- Rear wall of a mobile robot's equipment box. It lets the cooling air through and carries three operator controls.
- Seen from outside, x from the middle, z above the floor, in mm.
- Opening: 534 wide between the side walls, from z = 341 to 666.
- Frame: M5 threads at x ±237, z 439 and 573.
- Two 80 x 80 x 25 fans inside, centred at (±110, 600), with M4 threads on a 71.5 square. Each blows through a ring from 32 to 76 across.
- Controls for 22.3 mm panel holes at x = −50, 0 and 50, z = 540, with 30 mm collars.
- Fingers must not reach the fans.
- Loads: two 85 g fans and the push of a thumb.
- Four a year, indoors.

The wall is flat and four are needed, so I laser-cut it from 3 mm 5052, break its edges and powder-coat it. The vents cost only cutting time, and separate fan grilles are saved.

Each vent is a stack of eleven slots, 4 mm high and 7 mm apart, which leaves bars 3 mm wide. A 6 mm slot would stop a finger, but not its tip: ISO 13857 wants 10 mm from such a slot to the blades. They turn close behind this 3 mm wall, up to 7 mm too near. For a 4 mm slot 2 mm is enough, and the wall's own thickness gives 3 mm. The slots shorten from 72 to 17 mm to follow the fan's circle. Together they open about 2,300 mm². Some 1,800 mm² of that lies over the fan's ring of 3,700 mm², so about half of the ring is open; the rest faces the fan's hub. A fingertip is still to be tried on them, with the fans off.

Four 4.5 mm holes hold each fan, and four 5.5 mm holes hold the wall. The controls' collars end 5 mm below the fans' frames, so their bodies fit behind the wall.

The wall is 533 x 324 mm, 0.5 mm less than its opening on every side. At the opening's full 534 x 325 mm it wouldn't go in, because the powder adds nearly 0.1 mm to each edge.

The part in CadQuery (millimetres):

```python
"""Box rear."""

import math
import cadquery as cq

CLEARANCE = {2: 2.4, 3: 3.4, 4: 4.5, 5: 5.5, 6: 6.6, 8: 9}
DECK_Z = 335
DECK_T = 6
PANEL_T = 3
BOX_Z = DECK_Z + DECK_T
PANEL_HOLE = 22.3
BOX_W = 540
LID_Z = 669
EDGE_GAP = 0.5  # between the wall and its opening, on every side: the powder needs room
POST = 60
POST_Y = BOX_W / 2 - PANEL_T - POST / 2
UPPER_SCREW_Z = 573
LOWER_SCREW_Z = 439
FAN_HOLES = 71.5
FANS = [(-110, 600), (110, 600)]
CONTROLS = {"Mode selector": (-50, 540), "Reset button": (0, 540), "Release button": (50, 540)}  # in the box's rear panel


def box_panel(width, screws):
    """Drawn flat, seen from outside: y is the height above the floor."""
    return (
        cq.Workplane("XY", origin=(0, BOX_Z + EDGE_GAP, 0))
        .box(
            width - 2 * EDGE_GAP,
            LID_Z - PANEL_T - BOX_Z - 2 * EDGE_GAP,
            PANEL_T,
            centered=(True, False, False),
        )
        .faces(">Z")
        .workplane(origin=(0, 0, 0))
        .pushPoints(screws)
        .hole(CLEARANCE[5])
    )


BOX_END_SCREWS = [(x, z) for x in (-POST_Y, POST_Y) for z in (LOWER_SCREW_Z, UPPER_SCREW_Z)]
FAN_SCREWS = [(x + dx * FAN_HOLES / 2, z + dz * FAN_HOLES / 2) for x, z in FANS for dx in (-1, 1) for dz in (-1, 1)]


def make_box_front():
    return box_panel(BOX_W - 2 * PANEL_T, BOX_END_SCREWS)


# vents: slots over 4 mm high would let a fingertip reach the blades
vents = cq.Workplane("XY")
for k in range(-5, 6):
    vents = vents.pushPoints([(x, z + 7 * k) for x, z in FANS]).slot2D(
        round(2 * math.sqrt(36**2 - (7 * k) ** 2)), 4
    )
vents = vents.extrude(PANEL_T)

panel = (
    make_box_front()
    .cut(vents)
    .faces(">Z")
    .workplane(origin=(0, 0, 0))
    .pushPoints(FAN_SCREWS)
    .hole(CLEARANCE[4])
    .faces(">Z")
    .workplane(origin=(0, 0, 0))
    .pushPoints(list(CONTROLS.values()))
    .hole(PANEL_HOLE)
)

result = panel
```
